The top cover of an outdoor robot's camera turret keeps rain off the radio equipment and lets its signals through. It closes a round aluminium barrel, 404 mm across, whose upper rim is the datum. A metal strap with an inside diameter of 405 mm surrounds the joint from 13 mm below the rim to 9 mm above it, and this cover is fixed into the upper part. Two rod antennas reach 109 mm above the rim, their outer sides 162 mm from the axis; cable loops reach 135 mm, within 125 mm of it. The robot's height allows 232 mm above the rim. Sun, rain and the odd slap of a hand are the loads. 60 are needed a year.

Satellite and mobile signals rule out metal. ASA passes them and stands the sun, and at 60 a year a vacuum-formed shell over a raised tool costs far less than a mould.

The shape is half an ellipsoid, 202.2 mm in radius and 245 mm high, with its widest level 13 mm below the rim. The piece is trimmed 0.5 mm above the rim, so the wall already leans in by about 2.6 degrees there and comes off the tool. It stands 232 mm above the rim.

The trimmed edge is about 403.8 mm across and goes into the 405 mm strap, where 8.5 mm of overlap is bonded. That leaves 1.2 mm of play, which a formed shell needs: a raised tool sets the inside, and a wall that comes out 10% thick adds 0.6 mm to the outside diameter. With a radius of 202.7 mm the play would be only 0.2 mm, and such a shell wouldn't go in. The adhesive fills the gap, which is 0.6 mm all round at the edge and 1.1 mm at the strap's top.

With a 3 mm wall, the inside is still about 172 mm from the axis at the antennas' tips, some 10 mm clear. There are no holes, so rain has no way in from above, and the round crown sheds it.

The part in OpenSCAD (millimetres):

```openscad
// Dome. Heights are from the ground; the barrel's upper rim is at z = 868.

$fn = 256;

BARREL_TOP = 868;
HEIGHT = 1100;
DOME_CENTRE = 855;
DOME_R = 202.2;
DOME_WALL = 3;

module dome_body(inset, bottom) {
    rx = DOME_R - inset;
    rz = HEIGHT - DOME_CENTRE - inset;
    start = asin((bottom - DOME_CENTRE) / rz);
    steps = ceil($fn / 4);

    rotate_extrude()
        polygon(concat(
            [[0, bottom]],
            [for (i = [0 : steps])
                let (a = start + (90 - start) * i / steps)
                [rx * cos(a), DOME_CENTRE + rz * sin(a)]]
        ));
}

difference() {
    dome_body(0, BARREL_TOP + 0.5);
    dome_body(DOME_WALL, BARREL_TOP - 2);
}
```
